When a breaker's contacts part, the arc has to leave the fixed contact tip and travel outward under a stack of steel plates, and the copper strip that carries the tip also needs support at its free end against the closing blow; one part does both, 100,000 a year. Measured from the tip's outer edge and the strip's upper face, the tip stands 2.5 mm high, the strip ends at 11.5 mm, the lowest plate's underside is 4.5 mm up and reaches to 13.5 mm, and a second copper run lies 12 mm below, flat as far as 16.5 mm. An insulating shield leaves a slot 15.2 mm wide.

The arc should find a metal path straight from the tip, so the runner starts 0.5 mm beyond it and lies flat on the strip. It is 14 mm wide, which leaves 0.6 mm to the shield at each side, and reaches about 15 mm out, just past the lowest plate.

Steel DC01, 1.5 mm thick, stands the arc's heat better than copper and is stamped and bent in one go. The top lies 1 mm below the contact face, so the moving contact never lands on it.

At the outer end it bends down with a 1.5 mm inside radius to a leg that stands on the lower copper run. Without it, the strip is a free cantilever under each closing blow. The leg also forms a side path for current, but its 21 mm² of steel resists far more than the copper loop.

The part in CadQuery (millimetres):

```python
"""Arc runner. x runs outward and y up, from the case's origin:
the tip's outer edge is at x = 131, the strip's upper face at y = 19."""

import cadquery as cq

FLOOR = 4
COPPER = 3
ANVIL_H = 19
STEEL = 1.5
BEND_R = 1.5  # inside radius of the fold

x_in, x_out = 145.3 - STEEL / 2, 145.3 + STEEL / 2
RUNNER_FOLD = [
    (131.5, ANVIL_H),
    (131.5, ANVIL_H + STEEL),
    (x_out, ANVIL_H + STEEL),
    (x_out, FLOOR + COPPER),
    (x_in, FLOOR + COPPER),
    (x_in, ANVIL_H),
]

result = (
    cq.Workplane("XY")
    .polyline(RUNNER_FOLD)
    .close()
    .extrude(7, both=True)
    .edges("|Z")
    .edges(cq.selectors.NearestToPointSelector((x_in, ANVIL_H, 0)))
    .fillet(BEND_R)
    .edges("|Z")
    .edges(cq.selectors.NearestToPointSelector((x_out, ANVIL_H + STEEL, 0)))
    .fillet(BEND_R + STEEL)
)
```
